- When a robot arm is set to zero, a hand-held fixture is hung on this locating pin beside the shoulder. The fixture will be bored to suit the pin.
- The pin stays for good in an aluminium bracket, in a blind hole 5.98 mm in diameter and 13 mm deep, with a 0.5 mm lead-in. Datum: the bracket's face round that hole.
- The arm sweeps past 21 mm in front of that face.
- Load: the fixture's weight and knocks by hand. It is used again after each motor change, so the fit must not wear.
- Dry hall; 450 a year.

The pin has to keep its size through years of fixtures sliding on and off, so it is steel, not aluminium: 42CrMo4, turned from bar and blackened against rust.

The shank is 6.01 mm, which gives 0.03 mm of press in the 5.98 mm hole, and 10 mm long, so it never touches the bottom of the 13 mm hole. A 0.5 mm chamfer starts it straight.

The head is 10 mm across. Its underside seats on the bracket's face and sets the height. It stands 11 mm out, which leaves 10 mm to the passing arm. A 2.5 mm chamfer on the nose guides the fixture on by feel and leaves 8.5 mm of full diameter to locate it.

CAD program (CadQuery, mm):

```python
"""Zeroing pin."""

import cadquery as cq

LEAD_IN = 0.5
DOWEL_D = 6
ZERO_PIN_D, ZERO_PIN_H, ZERO_PIN_NOSE = 10, 11, 2.5
ZERO_SHANK_D, ZERO_SHANK_L = DOWEL_D + 0.01, 10  # pressed in
d = ZERO_PIN_D
height = ZERO_PIN_H
nose = ZERO_PIN_NOSE

seat = (
    cq.Workplane("XY")
    .circle(d / 2)
    .extrude(height)
    .faces(">Z")
    .chamfer(nose)
)
shank = (
    cq.Workplane("XY")
    .circle(ZERO_SHANK_D / 2)
    .extrude(-ZERO_SHANK_L)
    .faces("<Z")
    .chamfer(LEAD_IN)
)

result = seat.union(shank)
```
